This plate holds the wiping cloth under a square window robot. A fan draws air through it. Origin: the robot's centre, z from the glass.

- Cloth: back at z 5, held by tape pairs 1 mm thick: 16.5 × 190 mm, 103 mm out on each side, and 8 × 135 mm at x ±29.5. A slot of 17.5 × 6.5 mm goes through it at (±85, ±85.5), across each corner's diagonal.
- It hangs at (±95, ±95) on posts 5.8 mm across, ending at z 12 with 7.6 mm screw heads. Springs round the posts, 13.8 mm across outside and 12.2 mm inside, stand on the plate and press it down with 8 N in all. Float: 1 mm down, 1.5 mm up.
- A soft lip seals on its top along 194 × 206 mm, with corners of 37 mm radius that leave the hanging posts outside.
- Passing through: track wells 36.4 × 134.4 mm at x ±58, a switch pocket 39 × 13.4 mm at y 70.4, rubber blades 36 × 2 mm at (±58, ±71.7).
- Suction duct above: 54 × 170 mm, up to z 15.
- Corner posts, 17 mm across at ±112.5, move 3 mm along y and 2 mm along x.
- The suction must drop when a corner leaves the pane.
- Drag 10 N. 60,000 a year.

A cloth that wipes close to the frame needs a plate nearly as large as the robot: 236 mm square, with 17.8 mm notches for the corner posts. Notches of 17 mm would be too shallow: a post that is fully in reaches 112.5 − 3 − 8.5 = 101 mm, their very edge, and the plate can shift 0.3 mm toward it on its hanging posts. The further 0.8 mm leaves 0.5 mm when the plate has shifted. The cloth's designer is asked to cut its corners to the same 17.8 mm, with the same 9.5 mm radius.

The plate is 2.5 mm of moulded ABS. Its middle rises into the duct as a tray, 48 × 164 mm inside, with 63 holes of 5 mm and low ribs that hold the cloth off them. The tray also stiffens the plate.

A cup stands over each hanging post. Its ledge at z 13 lands on the screw head after 1 mm of drop. The 6.4 mm hole round the 5.8 mm post passes the drag.

Wells and pocket get 0.7 to 0.8 mm all round. The tapes lie in recesses 1 mm deep, so the cloth stays flat. From near each corner a shallow channel leads to a 3.3 mm hole inside the sealed area. When that corner leaves the glass, air enters there and the suction drops.

The model, in build123d:

```python
"""Pad plate."""

import math
from build123d import *

WALL, THIN, DRAFT = 2.5, 2, 0.6
CUT = Mode.SUBTRACT


def four(x, y):
    return [(x, y), (-x, y), (-x, -y), (x, -y)]


def pair(x, y):
    return [(x, y), (-x, y)]


def polar(r, degrees):
    return r * math.cos(math.radians(degrees)), r * math.sin(math.radians(degrees))


PLATE, PAD_T = 118, 5
PLATE_TOP = PAD_T + WALL
PLATE_DROP = 1
NOTCH, NOTCH_R = 100.2, 9.5  # a corner post reaches in to 101, and the plate can shift 0.3 toward it
HANGERS = four(95, 95)
CUP_TOP = 14.8
HANGER_Z = 12
TAPE_T, TAPE_Y, TAPE_L, TAPE_W = 1, 103, 190, 16.5
MID_TAPES, MID_TAPE_L, MID_TAPE_W = pair(29.5, 0), 135, 8
INTAKE_W, INTAKE_L, INTAKE_Z = 48, 164, 8.5
HOLE_D, HOLE_STEP, HOLE_ROWS = 5, 5.6, 9
LEAK_HOLE, LEAK_HEAD, LEAK_ANGLE = (61.7, 77.8), (85, 85.5), 40
SCRAPER_Y = 71.7
SCRAPER_L = 36
TRACK_X = 58
WELL_W = 36.4
WELL_L = 134.4
WELL_R = 9.2
SCRAPERS = four(TRACK_X, SCRAPER_Y)
SWITCH_Y = 70.4
POCKET_W = 39
POCKET_L = 13.4


def rect(w, l, r=0, at=((0, 0),), angle=0):
    with BuildSketch() as sketch:
        with Locations(*at):
            RectangleRounded(w, l, r, rotation=angle) if r else Rectangle(w, l, rotation=angle)
    return sketch.sketch


def disc(d, at=((0, 0),)):
    with BuildSketch() as sketch:
        with Locations(*at):
            Circle(d / 2)
    return sketch.sketch


def bars(w, lines):
    """Round-ended bars, each from one point to another."""
    with BuildSketch() as sketch:
        for a, b in lines:
            SlotCenterPoint(((a[0] + b[0]) / 2, (a[1] + b[1]) / 2), b, w)
    return sketch.sketch


def prism(sketch, z0, z1, mode=Mode.ADD):
    extrude(Pos(Z=z0) * sketch, z1 - z0, dir=(0, 0, 1), mode=mode)


def tapered(face, height, angle, root, tip):
    """A face drawn up from z = 0. With a root, it stands on a thin foot that sinks into the wall under it."""
    solid = Solid.extrude_taper(face, (0, 0, height), angle)
    if tip:
        solid = solid.fillet(tip, solid.faces().sort_by(Axis.Z)[-1].edges())
    if root:
        solid = solid.fuse(Solid.extrude(Face(face.outer_wire().offset_2d(root + 0.05, Kind.INTERSECTION)), (0, 0, -0.2))).solid()
        solid = solid.fillet(root, solid.faces().filter_by(Plane.XY).sort_by(Axis.Z)[1].inner_wires()[0].edges())
    return solid


def drafted(sketch, z0, z1, mode=Mode.ADD, angle=DRAFT, root=0, tip=0):
    """Extrudes a sketch from z0 to z1, narrowing toward z1 by the mould's draft. root: the fillet to the face that it stands on; tip: the radius round its far end."""
    solids = [tapered(f if f.normal_at().Z > 0 else -f, abs(z1 - z0), angle, root, tip) for f in sketch.faces()]
    return add([Pos(Z=z0) * (s if z1 > z0 else s.mirror(Plane.XY)) for s in solids], mode=mode)


def plate_outline():
    reach = 2 * (PLATE - NOTCH)
    return rect(2 * PLATE, 2 * PLATE) - rect(reach + 20, reach + 20, NOTCH_R, four(PLATE + 10, PLATE + 10))


def leak_heads(length, width):
    (x, y), (dx, dy) = LEAK_HEAD, polar((length - width) / 2, -LEAK_ANGLE)
    return bars(width, zip(four(x - dx, y - dy), four(x + dx, y + dy)))


def edge_tape(grow=0):
    return rect(TAPE_L + 2 * grow, TAPE_W + 2 * grow, 0, [(0, TAPE_Y)]) - disc(16 - 2 * grow, HANGERS[:2])


step, rib_z = HOLE_STEP, PAD_T + 1
holes = [(i * step, k * step) for k in range(-HOLE_ROWS, HOLE_ROWS + 1) for i in range(-3, 4) if (i + k) % 2 == 0 and (k < HOLE_ROWS - 1 or abs(i) < 2)]
chevrons = [line for j, a, b in ((-1, 1.6, 3), (1, 0.6, 3), (3, 0.6, 3), (5, 0.6, 3), (7, 0.6, 2.45)) for line in zip(four(a * step, (a + j) * step), four(b * step, (b + j) * step))]
with BuildPart() as plate:
    prism(plate_outline(), PAD_T, PLATE_TOP)
    drafted(rect(INTAKE_W + 3, INTAKE_L + 3, 4.5), PLATE_TOP, INTAKE_Z + THIN, angle=8)
    drafted(rect(INTAKE_W, INTAKE_L, 3), PAD_T, INTAKE_Z, CUT, angle=15)
    prism(bars(1.4, chevrons + [((0, 50), (0, 57)), ((0, -49.7), (0, -53))]) + rect(INTAKE_W, 3.2, 0, [(0, 58)]), rib_z, INTAKE_Z)
    prism(disc(HOLE_D, holes) + rect(POCKET_W + 1.4, POCKET_L + 1.4, 1.7, [(0, SWITCH_Y)]), INTAKE_Z, INTAKE_Z + THIN, CUT)
    prism(rect(WELL_W + 1.6, WELL_L + 1.6, WELL_R + 0.8, pair(TRACK_X, 0)), PAD_T, PLATE_TOP, CUT)
    prism(rect(SCRAPER_L + 0.2, 2.2, 0, SCRAPERS), PAD_T, PLATE_TOP, CUT)
    for turn in range(0, 360, 90):
        prism(Rot(Z=turn) * edge_tape(0.2), PAD_T, PAD_T + TAPE_T, CUT)
    prism(rect(MID_TAPE_W + 0.4, MID_TAPE_L + 0.4, 0, MID_TAPES), PAD_T, PAD_T + TAPE_T, CUT)
    # channels that let air into the chamber when a corner leaves the pane
    hole, head = Vector(LEAK_HOLE), Vector(LEAK_HEAD)
    prism(bars(6.5, zip(four(*LEAK_HOLE), four(*LEAK_HEAD))) + leak_heads(17.5, 6.5), PAD_T, PAD_T + 1.3, CUT)
    prism(bars(1.4, zip(*[four(*tuple(hole + (head - hole) * f)[:2]) for f in (0.12, 0.8)])), PAD_T + 0.3, PAD_T + 1.3)
    prism(disc(3.3, four(*LEAK_HOLE)), PAD_T, PLATE_TOP, CUT)
    drafted(disc(11.6, HANGERS), PLATE_TOP, CUP_TOP)
    drafted(disc(8.5, HANGERS), PAD_T, HANGER_Z + PLATE_DROP, CUT)
    prism(disc(6.4, HANGERS), HANGER_Z, CUP_TOP, CUT)

result = plate.part
```
